We need 24 carriers a year for the electronics in a drone's nose. Each holds a 4 kg battery, a 3.5 kg radiator that draws air through its base, and five circuit boards under a cover, through landings at 2 g.

Positions are x across and y forward from the carrier's centre, in mm. The battery, 180 x 130, sits at (-160, -110) with M5 threads at 150 x 100. The radiator, 260 x 160, sits at (155, -175) with M5 threads at 230 x 130. The boards have holes at 90 x 70 and sit at (-130, 200), (0, 200), (130, 200), (0, 90) and (130, 90), 8 mm above the carrier's underside. The cover's M4 holes are at x ±221.5, y 50 and 240. Cables come up near (-20, -217), among them an 18 mm lead at 800 V. Two 14 mm coolant hoses leave the radiator toward +x, the lower one with its middle 31.5 mm above the carrier's underside.

Rails fore and aft have M5 threads at 500 x 544. The frames behind them are 576 apart, and cables run 322 to each side.

The load is small, about 7.5 x 9.81 x 2 = 147 N from the two heavy units, but the floor spans 544 mm between its rails. A flat sheet would sag, so the two edges that run from rail to rail are turned up 20 mm. The tray is 1.5 mm 5052-H32, 600 x 570 mm, which leaves about 3 mm to each frame and stays inside the cable lanes.

An edge of 25 mm would be 0.5 mm too high for the lower coolant hose, whose underside is at 31.5 - 7 = 24.5 mm, and would chafe it. At 20 mm, the edges leave it 4.5 mm. Even if these two edges carried the whole load alone, at mid-span, they would see 147 x 544 / 4 / (2 x 1.5 x 20² / 6) = 100 MPa, and the sheet yields at about 160.

All holes are cut flat by laser before the two bends, which suits 24 a year. Under the radiator a 190 x 90 mm window lets its air in, and the battery has one of 110 x 60 mm. A rounded slot of 86 x 46 mm passes the cables. Its bare cut edge could chafe through the 800 V lead's insulation, so a plastic edging strip goes round it before the cables go in. With its middle at x = -20, the slot would leave the strip only 2 mm of sheet beside the radiator, so its middle is at -24. That leaves 6 mm, for a strip that laps the sheet by 5 mm at most. Twenty 4.2 mm holes take pressed stand-offs, so the boards can be screwed down from above. Clearance holes match the units' M5 threads and the cover's M4 screws.

The model, in build123d:

```python
"""Avionics tray. x across, y up from the underside, z aft: the brief's y is -z here."""

import math
from collections import namedtuple
from build123d import *

Path = namedtuple("Path", "start heading moves")  # moves: a straight length, or (radius, degrees to the left)
Drilled = namedtuple("Drilled", "at along d depth kind")  # kind: "plain", "ream", "tap", "blind", "blind ream" or "blind tap"
Unit = namedtuple("Unit", "wide long high screw")
PITCH = {3: 0.5, 4: 0.7, 5: 0.8, 6: 1, 8: 1.25, 10: 1.5, 12: 1.75, 16: 2}
CLEAR = {3: 3.4, 4: 4.5, 5: 5.5, 6: 6.6, 8: 9, 10: 11, 12: 13.5}
TRAY = (600, 570)
TRAY_THICK = 1.5
TRAY_LIP = 20  # the lower coolant hose passes over it, with its underside at 24.5
TRAY_SCREWS = (500, 544)
TRAY_SLOT = (-217, 250, 46)
BATTERY, INVERTER, SWITCH_BOX = Unit(270, 400, 200, 6), Unit(125, 220, 85, 5), Unit(520, 200, 110, 5)
CONVERTER, COOLER, TANK, BACKUP = Unit(520, 140, 70, 5), Unit(260, 160, 120, 5), Unit(540, 340, 300, 6), Unit(180, 130, 120, 5)
BOARD_SCREWS = (90, 70)
BOARDS_AT = ((-130, 200), (0, 200), (130, 200), (0, 90), (130, 90))
BOARD_COVER = (420, 230, 45, 20, 1)


def sin(degrees):
    return math.sin(math.radians(degrees))


def cos(degrees):
    return math.cos(math.radians(degrees))


def trace(path, offset=0.0):
    """The lines and arcs of a path, moved to its left by offset."""
    at, heading, edges = Vector(path.start), path.heading, []
    for move in path.moves:
        along, left = Vector(cos(heading), sin(heading)), Vector(-sin(heading), cos(heading))
        if isinstance(move, tuple):
            radius, turn = move
            centre = at + left * math.copysign(radius, turn)
            edges.append(Edge.make_three_point_arc(*(centre + (at + left * offset - centre).rotate(Axis.Z, turn * k / 2) for k in range(3))))
            at, heading = centre + (at - centre).rotate(Axis.Z, turn), heading + turn
        else:
            edges.append(Edge.make_line(at + left * offset, at + left * offset + along * move))
            at += along * move
    return edges


def band(path, one, other):
    """The strip between two offsets of a path."""
    a, b = trace(path, one), trace(path, other)
    return upward(Face(Wire([*a, Edge.make_line(a[-1] @ 1, b[-1] @ 1), *b[::-1], Edge.make_line(b[0] @ 0, a[0] @ 0)])))


def upward(face):
    return face if face.normal_at().Z > 0 else -face


def corners(wide, long):
    return [(i * wide / 2, k * long / 2) for i in (-1, 1) for k in (-1, 1)]


def drill(holes):
    """Takes the holes out of the part being built. A blind thread has its tap drill three pitches deeper."""
    for hole in holes:
        mouth = Plane(Vector(hole.at) - Vector(hole.along), z_dir=hole.along)
        add(Solid.make_cylinder(hole.d / 2, hole.depth + 1 + 1.5 * (hole.kind == "blind ream"), mouth), mode=Mode.SUBTRACT)
        if hole.kind == "blind tap":
            add(Solid.make_cylinder(round(hole.d - PITCH[hole.d], 1) / 2, hole.depth + 1 + 3 * PITCH[hole.d], mouth), mode=Mode.SUBTRACT)


def bend(path, wall, wide):
    """Adds a bent sheet: the wall lies to the right of the path."""
    extrude(band(path, 0, -wall), wide / 2, both=True)


def long(run):
    return run[1] - run[0]


def unit_screws(unit):
    return corners(unit.wide - 30, unit.long - 30)


BATTERY_X, INVERTERS_X = 145, (-216, -72, 72, 216)
COOLER_AT = (155, -175)
TRAYS = {"Battery tray": [("Battery pack", BATTERY, [(BATTERY_X, 55), (-BATTERY_X, 55)])],
         "Inverter tray": [("Inverter", INVERTER, [(x, -20) for x in INVERTERS_X])],
         "Power tray": [("Switch box", SWITCH_BOX, [(0, -30)]), ("Converter", CONVERTER, [(0, 175)])],
         "Tank tray": [("Fuel cell", TANK, [(0, 85)]), ("Cooler", COOLER, [COOLER_AT])],
         "Avionics tray": [("Backup battery", BACKUP, [(-160, -110)]), ("Cooler", COOLER, [COOLER_AT])]}
SLOTS = {"Inverter tray": (-TRAY_SLOT[1], TRAY_SLOT[1]), "Power tray": (-TRAY_SLOT[1], TRAY_SLOT[1]), "Avionics tray": (-44, -4)}  # for cables; the avionics tray's ends 6 from the radiator, which leaves room for its edging strip
TRAY_BEND = 2.5 * TRAY_THICK
TRAY_SECTION = Path((TRAY[0] / 2, TRAY_LIP), -90, (TRAY_LIP - TRAY_BEND, (TRAY_BEND, -90), TRAY[0] - 2 * TRAY_BEND, (TRAY_BEND, -90), TRAY_LIP - TRAY_BEND))
COVER_AT = (0, 145)
COVER_SCREWS = corners(BOARD_COVER[0] + BOARD_COVER[3] + 3, BOARD_COVER[1] - 40)
BOARD_POSTS = [(x + dx, y + dy) for x, y in BOARDS_AT for dx, dy in corners(*BOARD_SCREWS)]


def down_through(points, top, d):
    """Holes in a bent sheet that is drawn with y up; the points are those of its plan."""
    return [Drilled((x, top, -y), (0, -1, 0), d, top, "plain") for x, y in points]


name = "Avionics tray"

with BuildPart() as part:
    bend(TRAY_SECTION, TRAY_THICK, TRAY[1])
    drill(down_through(corners(*TRAY_SCREWS), TRAY_THICK, CLEAR[5]))
    for _, unit, spots in TRAYS[name]:
        drill(down_through([(x + dx, y + dy) for x, y in spots for dx, dy in unit_screws(unit)], TRAY_THICK, CLEAR[unit.screw]))
        with BuildSketch(Plane.XZ):  # air for the unit's base
            with Locations(*[(x, -y) for x, y in spots]):
                RectangleRounded(unit.wide - 70, unit.long - 70, 15)
        extrude(amount=-TRAY_THICK, mode=Mode.SUBTRACT)
    if name in SLOTS:
        with BuildSketch(Plane.XZ):
            with Locations((sum(SLOTS[name]) / 2, -TRAY_SLOT[0])):
                SlotOverall(long(SLOTS[name]) + TRAY_SLOT[2], TRAY_SLOT[2])
        extrude(amount=-TRAY_THICK, mode=Mode.SUBTRACT)
    if name == "Avionics tray":
        drill(down_through(BOARD_POSTS, TRAY_THICK, 4.2) + down_through([(x + COVER_AT[0], y + COVER_AT[1]) for x, y in COVER_SCREWS], TRAY_THICK, CLEAR[4]))

result = part.part
```
